- The top plate of a work fixture: it locates a flat housing while screws are driven into it.
- Housing: 153.6 x 189.6 mm, corners of radius 5, flat underside, up to 5 kg. Put in and lifted out by hand every minute or so.
- Datum: middle of the fixture. Two side walls, 10 mm thick, stand below at 93 mm either side, tapped M4 at 95 mm ahead and behind.
- A key and M5 bolts with 10 mm washers must pass down from above, at 36 mm right or 52 mm left of the middle, 59 mm behind and 66 mm ahead.
- Fixture outline: 205 x 228 mm.
- A screwdriver presses down with about 45 N.
- Painted surfaces must not be scratched.

A shallow pocket locates the housing on all four sides: 154 x 190 mm, which leaves 0.2 mm a side, and 4 mm deep. Its corners have a radius of 4.5 mm, inside the housing's 5. A 1.5 mm chamfer round the rim leads the housing in, so the operator need not aim.

Two notches, 38 mm wide, go right through the plate at the pocket's front and rear, for fingertips to lift the work. They run out through the plate's front and rear edges, 19 mm beyond the pocket. A fingertip is about 15 mm thick, and notches that ended 9 mm beyond the pocket would leave only 9.2 mm open beside the housing.

Two windows, 38 x 172 mm, lie 43 mm either side of the middle. All the bolt positions fall inside them, so the fixture is bolted down from above. Round them the floor is 2.5 mm lower, and the housing rests on a 48 mm middle strip and a 9 mm strip at each side.

The plate is phenolic laminate, 12 mm thick and kind to paint. All of it, including four M4 countersinks, is routed from above in one set-up.

The model, in FreeCAD:

```python
"""Fixture nest."""

import FreeCAD as App
import Part
from FreeCAD import Vector

X, Y, Z = Vector(1, 0, 0), Vector(0, 1, 0), Vector(0, 0, 1)
BOTH = (-1, 1)
CLEAR = {3: 3.4, 4: 4.5, 5: 5.5, 6: 6.6, 8: 9}
CSK = 2.24  # ISO 10642 head, in diameters
FIX_W = 205
FIX_L = 228
FIX_TOP_T = 12
FIX_SCREW_Y = 95
FIX_R = 4.5
FIX_WALL_X = 93
NEST, NEST_DEPTH, NEST_LEAD, NEST_WINDOW, NEST_WINDOW_X = (154, 190), 4, 1.5, (38, 172), 43
NEST_LANE, NEST_LANE_DEPTH, NEST_NOTCH, NEST_NOTCH_Y = (24, 68), 6.5, (38, 30), 105


def rounded(size, r, depth, middle=Vector()):
    """A block with rounded corners, from the plate's top down to depth."""
    w, h = size
    block = Part.makeBox(w, h, depth, middle + Vector(-w / 2, -h / 2, FIX_TOP_T - depth))
    return block.makeFillet(r, [e for e in block.Edges if e.BoundBox.ZLength > depth / 2])


def countersink(m, spot, way, depth):
    """A clearance hole with a 90 degree cone from the screw head's mouth down."""
    mouth, d = CSK * m, CLEAR[m]
    hole = Part.makeCylinder(d / 2, depth, spot, way)
    cone = Part.makeCone(mouth / 2, d / 2 - 0.1, (mouth - d) / 2 + 0.1, spot, way)
    return hole.fuse(cone)


def corners(w, h):
    return [Vector(a * w / 2, b * h / 2, 0) for a in BOTH for b in BOTH]


def pair(apart, way):
    return [way * (s * apart / 2) for s in BOTH]


FIX_WALL_SPOTS = corners(2 * FIX_WALL_X, 2 * FIX_SCREW_Y)

plate = rounded((FIX_W, FIX_L), 2, FIX_TOP_T)
plate = plate.cut(rounded(NEST, FIX_R, NEST_DEPTH))
rim = [
    e for e in plate.Edges
    if e.CenterOfMass.z > FIX_TOP_T - 0.01
    and abs(e.CenterOfMass.x) < NEST[0] / 2 + 1
    and abs(e.CenterOfMass.y) < NEST[1] / 2 + 1
]
plate = plate.makeChamfer(NEST_LEAD, rim)  # leads the work in

lane = (NEST_LANE[1] - NEST_LANE[0], NEST[1])
for spot in pair(sum(NEST_LANE), X):
    plate = plate.cut(rounded(lane, FIX_R, NEST_LANE_DEPTH, spot))
for spot in pair(2 * NEST_WINDOW_X, X):
    plate = plate.cut(rounded(NEST_WINDOW, FIX_R, FIX_TOP_T, spot))
for spot in pair(2 * NEST_NOTCH_Y, Y):
    plate = plate.cut(rounded(NEST_NOTCH, FIX_R, FIX_TOP_T, spot))  # open at the plate's edges, for fingertips
for spot in FIX_WALL_SPOTS:
    plate = plate.cut(countersink(4, spot + Z * FIX_TOP_T, Z * -1, FIX_TOP_T))

result = plate.removeSplitter()
Part.show(result)
```
